Two rows of 3 mm balls carry a slide's carriage, and at each end of it one part turns both rows back into their return bores, at carriage speeds up to 500 mm/s. From the middle of the carriage's end face at ball height, the loaded rows lie at x ±14.5 and the return bores at x ±7.5; half-round inner guides, 5 mm wide and 3.5 mm in radius, sit at x ±11; the carriage has M2.5 threads at x ±3, z -2.1, holes of 2.05 mm at x ±3.5, z 2.8, and, at one end only, a grease outlet at x 0, z 0.8 that must feed both turns. The fixed raceways' faces stand at x ±14.8, each with a root slot 1.5 mm wide reaching to x ±16.95, the floor is at z -5.5 and the room above ends at z 4.5; 3,000 are needed a year.

Curved ball channels would be slow to mill, but they mould well if they open toward one face. I split each turn on the balls' own path: the cap forms the outer half, the inner guide the rest. Acetal is slippery and holds its size.

Each channel is 3.4 mm wide on a 3.5 mm radius, so it goes 5.2 mm deep, and a 6.5 mm thick cap leaves 1.3 mm behind it. The body is 28.4 x 8.6 mm, which passes between the raceways.

The balls must be lifted out of the raceway without a step. A scoop 1.1 mm thick reaches to x 16.75 in the root slot, 0.2 mm clear of it, and stands outside the balls. Its inner wall starts parallel to their path and 0.2 mm clear of them, so each ball passes the tip and first touches the curve when its centre is 1.2 mm past the face, at 19° to its path.

Two tapered pegs, 2 mm across, place the cap, and two clearance holes take the screws. A groove 1.5 mm deep in the face leads grease from the outlet to both turns. A slot cored 3.6 mm deep into the back thins the heavy middle, which would otherwise sink.

The model, in OpenSCAD:

```openscad
// Return cap. Turns both rows of balls. Its face on the carriage is z = 0 and its back lies toward +Z; the height from the balls' level, z in the brief, is Y here.

$fn = 96;
eps = 0.01;

CLEARANCE_2_5 = 2.9;
BALL_D = 3;
BALL_X = 14.5;
RETURN_X = 7.5;
RETURN_D = 3.4;
RAIL_GAP = 0.3;
RACE_ROOT_D = 1.5;
BASE_ROOT_DEPTH = 2.15;
TURN_X = (BALL_X + RETURN_X) / 2;
TURN_R = (BALL_X - RETURN_X) / 2;
CAP_T = 6.5;
CAP_H = 8.6;
CAP_Z = -0.3;
CAP_SCREW_X = 3;
CAP_SCREW_Z = -2.1;
CAP_PEG_D = 2;
CAP_PEG_L = 1.5;
CAP_PEG_X = 3.5;
CAP_PEG_Z = 2.8;
CAP_CORE = [9.6, 2];
CAP_CORE_Z = 1.7;
CAP_CORE_DEPTH = 3.6;
CAP_CHANNEL = [1, 1.5];  // leads the grease to both turns
CAP_CHANNEL_Z = 0.8;
SCOOP_PLAY = 0.2;
SCOOP_CHEEK_START = 3.2;
GUIDE_H = 5;
GUIDE_PLAY = 0.05;
GATE_POCKET_R = 1.3;  // room in the cap for a guide's gate vestige, whichever way round it lies
GATE_POCKET_DEPTH = 0.6;
WALL_EDGE = 0.8;
SLIDER_X = BALL_X - RAIL_GAP;
RAMP_DRAFT = 0.7;
COVER_DRAFT = 1;


// A block with rounded corners, size over all at its foot, drawn in by the draft as it rises.
module drafted_block(size, r, h, draft) {
    hull()
        for (x = [-1, 1] * (size[0] / 2 - r), y = [-1, 1] * (size[1] / 2 - r))
            translate([x, y, 0])
                cylinder(h = h, r1 = r, r2 = r - h * tan(draft));
}

module drafted_slot(size, h, draft) {
    drafted_block(size, size[1] / 2, h, draft);
}

// One turn with the room for its guide and the guide's gates, about the Y axis.
module turn() {
    rotate([90, 0, 0])
        rotate_extrude() {
            translate([TURN_R, 0])
                circle(d = RETURN_D);
            translate([0, -GUIDE_H / 2 - GUIDE_PLAY])
                square([TURN_R + GUIDE_PLAY, GUIDE_H + 2 * GUIDE_PLAY]);
            translate([0, -GUIDE_H / 2 - GATE_POCKET_DEPTH])
                square([GATE_POCKET_R, GUIDE_H + 2 * GATE_POCKET_DEPTH]);
        }
}

// All that opens in the return cap's face: the turns, split from their guides on the balls' path, pockets for the guides' gates, the grease channel and the screw holes.
module cap_hollows() {
    for (x = [-TURN_X, TURN_X])
        translate([x, 0, 0])
            turn();
    translate([0, CAP_CHANNEL_Z, 0])
        cube([2 * RETURN_X, CAP_CHANNEL[0], 2 * CAP_CHANNEL[1]], center = true);
    for (x = [-CAP_SCREW_X, CAP_SCREW_X])
        translate([x, CAP_SCREW_Z, -eps])
            cylinder(h = CAP_T + 2 * eps, r1 = CLEARANCE_2_5 / 2 + 0.08, r2 = CLEARANCE_2_5 / 2);
}

module cap() {
    difference() {
        union() {
            translate([0, CAP_Z, 0])
                drafted_block([2 * SLIDER_X, CAP_H], WALL_EDGE, CAP_T, RAMP_DRAFT);
            // each scoop's tip runs in the base rail's root, outside the balls, and its inner wall starts parallel to their path
            drafted_slot([2 * (BALL_X + RAIL_GAP + BASE_ROOT_DEPTH - SCOOP_PLAY), RACE_ROOT_D - 2 * SCOOP_PLAY],
                         CAP_T, RAMP_DRAFT);
            // behind the tip it fills the raceway
            translate([0, 0, SCOOP_CHEEK_START])
                drafted_slot([2 * BALL_X + BALL_D - 2 * SCOOP_PLAY, BALL_D - 2 * SCOOP_PLAY],
                             CAP_T - SCOOP_CHEEK_START, RAMP_DRAFT);
        }
        cap_hollows();
        // cored from the back
        translate([0, CAP_CORE_Z, CAP_T + eps])
            mirror([0, 0, 1])
                drafted_slot(CAP_CORE, CAP_CORE_DEPTH + eps, COVER_DRAFT);
    }
    for (x = [-CAP_PEG_X, CAP_PEG_X])
        translate([x, CAP_PEG_Z, -CAP_PEG_L])
            cylinder(h = CAP_PEG_L + eps, r1 = CAP_PEG_D / 2 - 0.1, r2 = CAP_PEG_D / 2);
}

cap();
```
